Each arm of our folding drone swings on one pin, and I'd like you to design it. The fixed side is a block with two cheeks: inner faces 33.2 mm apart, outer faces 46 mm apart, with 5 mm H7 holes reamed in line. Between them the arm's root turns on two flanged plastic bushes of 5 mm bore. In flight the rotor's lift puts about 600 N across the pin, shared by both cheeks. Crews fold the arm by hand several times a day, outdoors. The pin must stay put under vibration, yet come out with hand tools when an arm is changed. The block comes off the frame with its arm, so both cheeks can then be reached. We need 300 a year.

The pin works in double shear: 600 N over two sections of 19.4 mm² is 15 MPa, so strength is easy and wear decides. I turn it from 420 stainless, harden it and grind it to 4.97 mm, which slides through the reamed holes with 0.03 mm of play and gives the plastic bushes a smooth, hard surface.

One end has a head 8 mm across and 1.5 mm thick. The other has a groove, 4 mm in diameter, for an E-clip that pulls off sideways. The groove starts 46.1 mm under the head, 0.1 mm beyond the outer cheek, so the clip is never pinched and the weakened section lies outside the loaded length. Another 1.55 mm of pin backs up the clip, and a 0.3 mm chamfer finds the second hole.

The part in CadQuery (millimetres):

```python
"""Hinge pin."""

import cadquery as cq

PIN_D, PIN_PLAY = 5, 0.03
CHEEK_OUT = 23


def pin_outline(d, grip, groove, clip):
    """A headed pin with a groove for an E-clip; z = 0 is under its head."""
    r, end = (d - PIN_PLAY) / 2, -grip - clip - 1.7
    return [
        (r - 0.3, end),
        (r, end + 0.3),
        (r, -grip - clip - 0.15),
        (groove / 2, -grip - clip - 0.15),
        (groove / 2, -grip - 0.1),
        (r, -grip - 0.1),
        (r, 0),
        (d / 2 + 1.5, 0),
        (d / 2 + 1.5, 1.2),
        (d / 2 + 1.2, 1.5),
    ]


HINGE_PIN = pin_outline(PIN_D, 2 * CHEEK_OUT, 4, 0.7)


def make_turned(corners):
    """Revolves a run of corners (radius, z), closed on the axis, about z."""
    return (
        cq.Workplane("XZ")
        .polyline([(0, corners[0][1]), *corners, (0, corners[-1][1])])
        .close()
        .revolve(360, (0, 0, 0), (0, 1, 0))
    )


result = make_turned(HINGE_PIN)
```
